Datum: where the spindle's axis (y, to the rear) crosses the upright lifting screw.

- Job: carry a grinding spindle up and down inside a column.
- Column: guides at y -15 and 15, 104 mm apart; in front of them the room is 136 wide. The opening is 511 high; its ends stop the 305 travel.
- Cartridge: 76.2 across, y -257 to 63. Guard ahead of y -223, motor flange behind y 63.
- Dust leaves at y -81 to -77 and 46 to 50, with 88.5 holes.
- Screw: foot 16 x 30, from above, with a 6 mm cross pin.
- Left: tapered gib, 1:96, 4 thick at the foot. Its lug, at z 87 to 95, reaches in to x -28; an M5 screw at x -36, y 7 draws it down, and a jack screw at y -7 holds it back.
- Rear: two keep plates at z ±68, M8 screws 48 apart.
- Load: 100 N at y -285; 38 kg in all.
- Way oil drips from above, at x ±12, y -28.
- 60 a year.

Iron damps vibration and scrapes well, and a sand casting round a core joins tube, flange and tongue in one piece.

The tube is 88 mm outside, so it passes the leaves and leaves 5.9 mm of wall. It holds the cartridge over 199 mm, from y -145 to 54, and two M6 screws lock it. Behind the front leaves a 96 mm boss and four ribs, 12 mm thick, tie the tube to a flange 22 mm thick.

The height is 511 - 305 = 206 mm. The wheel's load tips the housing with 100 N x 285 mm; over the 136 mm between the keeps that is only 210 N.

The flange runs on the guides' front. The tongue is 0.03 mm deeper than the guides, which gives the keep plates their running play; its left side is tapered for the gib. Channels on top lead dripping oil to two grooves in the flange's way face.

The casting is stress relieved before machining, then scraped and honed.

CAD program (CadQuery, mm):

```python
"""Spindle housing."""

import cadquery as cq

CAST_FILLET = 3


def both(half, middle=0):
    return (middle - half, middle + half)


SLIDE_HALF = 52
SLIDE_THICK = 15
HEAD_HALF = 103
SNOUT_D = 88
SNOUT_Y, HEAD_FLANGE, HEAD_FRONT, SLIDE_PLAY = (-145, 54), 67, -37, 0.03
IRON_GRIP = 0.01
CARTRIDGE_D = 76.2  # 3 in cartridge seat
SNOUT_COLLAR, HEAD_RIB, HEAD_RIB_X, HEAD_RIB_Y = (96, -75), 12, 24, -69  # the cast boss, and the ribs that brace it
CARTRIDGE_SCREWS = [(y, 0) for y in (-130, -102)]
KEEP_Z = 68
KEEP_THICK = 12
KEEP_SCREW_X = 24
GIB_THICK, GIB_TAPER, GIB_Z, GIB_LUG, GIB_GAP = 4, 1 / 96, (-93, 87), 8, 8  # 1/8 in to the foot
GIB_NOTCH = (-22, GIB_Z[1] - GIB_GAP)
GIB_SCREW = (-36, 7, GIB_Z[1] + GIB_LUG)
SCREW_FOOT = (16, 32)
SCREW_PIN = (0, SLIDE_THICK - 1, HEAD_HALF - 19)
OIL_CHANNEL = 6
HEAD_OIL_X, HEAD_OIL_Y = 60, -28
HEAD_GROOVE_DEEP, HEAD_GROOVE_Z = 1.5, (15 - HEAD_HALF, HEAD_HALF)


def gib_face(*zs):
    """Points (x, z) of the tapered face between gib and housing."""
    return [(GIB_THICK - SLIDE_HALF + (z + HEAD_HALF) * GIB_TAPER, z) for z in zs]


def flange(front, back):
    """The flange's outline, between two levels of y."""
    return (
        cq.Workplane("XZ", origin=(0, back, 0))
        .rect(2 * HEAD_FLANGE, 2 * HEAD_HALF)
        .extrude(back - front)
        .edges("|Y")
        .fillet(6)
    )


def boss(front, back):
    """The cast boss between two levels of y, 1 mm wider in radius at the flange than at its front."""
    r_front, r_back = (
        SNOUT_COLLAR[0] / 2 + (y - SNOUT_COLLAR[1]) / (HEAD_FRONT - SNOUT_COLLAR[1]) for y in (front, back)
    )
    return (
        cq.Workplane("XY")
        .polyline([(0, front), (r_front, front), (r_back, back), (0, back)])
        .close()
        .revolve(360, (0, 0, 0), (0, 1, 0))
    )


def housing_web():
    """The boss and its four ribs as cast, on a skin of the flange's front."""
    r, front = SNOUT_COLLAR[0] / 2, SNOUT_COLLAR[1]
    rib = cq.Sketch().rect(HEAD_RIB, 2 * (HEAD_HALF - 8)).vertices().fillet(5)
    web = (
        cq.Workplane("XZ", origin=(0, HEAD_FRONT, 0))
        .placeSketch(*[rib.moved(cq.Location(cq.Vector(x, 0, 0))) for x in both(HEAD_RIB_X)])
        .extrude(HEAD_FRONT - front, taper=2)
        .union(boss(front, HEAD_FRONT))
    )
    # the upright corners between ribs and boss, rounded at full height
    web = (
        web.edges()
        .filter(lambda e: e.BoundingBox().ylen > 1 and 30 < abs(e.Center().z) < 50)
        .fillet(CAST_FILLET + 1)
    )
    # the ribs slope down to the flange; the boss between them keeps its full round
    side = (
        cq.Workplane("YZ")
        .polyline([(HEAD_FRONT, -HEAD_HALF), (HEAD_RIB_Y, -r), (HEAD_RIB_Y, r), (HEAD_FRONT, HEAD_HALF)])
        .close()
        .extrude(HEAD_FLANGE, both=True)
    )
    middle = (
        cq.Workplane("XZ", origin=(0, HEAD_FRONT, 0))
        .rect(16, 2 * (r + 2))
        .extrude(HEAD_FRONT - HEAD_RIB_Y)
    )
    web = web.intersect(side.union(middle)).union(boss(front, HEAD_RIB_Y))
    web = web.union(flange(HEAD_FRONT, HEAD_FRONT + 1))
    # the edges round whatever stands on the flange
    face = web.faces("|Y").filter(lambda f: abs(f.Center().y - HEAD_FRONT) < 0.01).val()
    foot = [edge for wire in face.innerWires() for edge in wire.Edges()]
    return web.newObject(foot).fillet(CAST_FILLET)


# flange and tongue that ride on the column's ways
right, (low, high) = SLIDE_HALF - SLIDE_PLAY, gib_face(-HEAD_HALF, GIB_NOTCH[1])
tongue_back = SLIDE_THICK + SLIDE_PLAY
tongue = (
    cq.Workplane("XZ", origin=(0, tongue_back, 0))
    .polyline([low, high, GIB_NOTCH, (GIB_NOTCH[0], HEAD_HALF), (right, HEAD_HALF), (right, -HEAD_HALF)])
    .close()
    .extrude(tongue_back + SLIDE_THICK)
    .edges("|Y and (<Z or >X)")
    .fillet(6)
    .edges(cq.selectors.NearestToPointSelector((GIB_NOTCH[0], SLIDE_PLAY / 2, GIB_NOTCH[1])))
    .fillet(6)
)
snout = (
    cq.Workplane("XZ", origin=(0, SNOUT_Y[1], 0))
    .circle(SNOUT_D / 2)
    .extrude(SNOUT_Y[1] - SNOUT_Y[0])
    .faces("<Y")
    .edges()
    .chamfer(1.5)
)
housing = flange(HEAD_FRONT, -SLIDE_THICK).union(tongue).union(housing_web()).union(snout)

housing = housing.cut(
    cq.Workplane("XZ", origin=(0, SNOUT_Y[1], 0)).circle(CARTRIDGE_D / 2).extrude(SNOUT_Y[1] - SNOUT_Y[0])
)
housing = housing.cut(
    cq.Workplane("YZ", origin=(CARTRIDGE_D / 2 + 6, 0, 0)).pushPoints(CARTRIDGE_SCREWS).circle(6 / 2).extrude(-8)
)
housing = housing.cut(
    cq.Workplane("XY", origin=(0, 0, HEAD_HALF)).circle(SCREW_FOOT[0] / 2).extrude(-SCREW_FOOT[1])
)
housing = housing.cut(
    cq.Workplane("XZ", origin=(SCREW_PIN[0], SCREW_PIN[1] + 2, SCREW_PIN[2]))
    .circle((6 - IRON_GRIP) / 2)
    .extrude(2 + 32)
)
housing = housing.cut(
    cq.Workplane("XZ", origin=(0, tongue_back + KEEP_THICK, 0))
    .rarray(2 * KEEP_SCREW_X, 2 * KEEP_Z, 2, 2)
    .circle(8 / 2)
    .extrude(KEEP_THICK + 18)
)
housing = housing.cut(
    cq.Workplane("XY", origin=GIB_SCREW).circle(5 / 2).extrude(-(GIB_LUG + GIB_GAP + 15))
)

# oil channel across the top
housing = housing.cut(
    cq.Workplane("XY", origin=(0, HEAD_OIL_Y, HEAD_HALF))
    .slot2D(2 * HEAD_OIL_X + OIL_CHANNEL, OIL_CHANNEL)
    .extrude(-3)
)
housing = housing.cut(
    cq.Workplane("XY", origin=(0, 0, HEAD_HALF))
    .pushPoints([(x, (HEAD_OIL_Y - SLIDE_THICK) / 2) for x in both(HEAD_OIL_X)])
    .slot2D(-SLIDE_THICK - HEAD_OIL_Y + OIL_CHANNEL, OIL_CHANNEL, 90)
    .extrude(-3)
)

for x in both(HEAD_OIL_X):  # oil grooves
    groove = (
        cq.Workplane("XY", origin=(x, -SLIDE_THICK, HEAD_GROOVE_Z[0]))
        .polyline([(-HEAD_GROOVE_DEEP, 0), (HEAD_GROOVE_DEEP, 0), (0, -HEAD_GROOVE_DEEP)])
        .close()
        .extrude(HEAD_GROOVE_Z[1] - HEAD_GROOVE_Z[0])
    )
    groove_end = (
        cq.Workplane("XY", origin=(x, -SLIDE_THICK, HEAD_GROOVE_Z[0]))
        .polyline([(0, 0), (HEAD_GROOVE_DEEP, 0), (0, -HEAD_GROOVE_DEEP)])
        .close()
        .revolve(360, (0, 0, 0), (0, 1, 0))
    )
    housing = housing.cut(groove).cut(groove_end)

result = housing
```
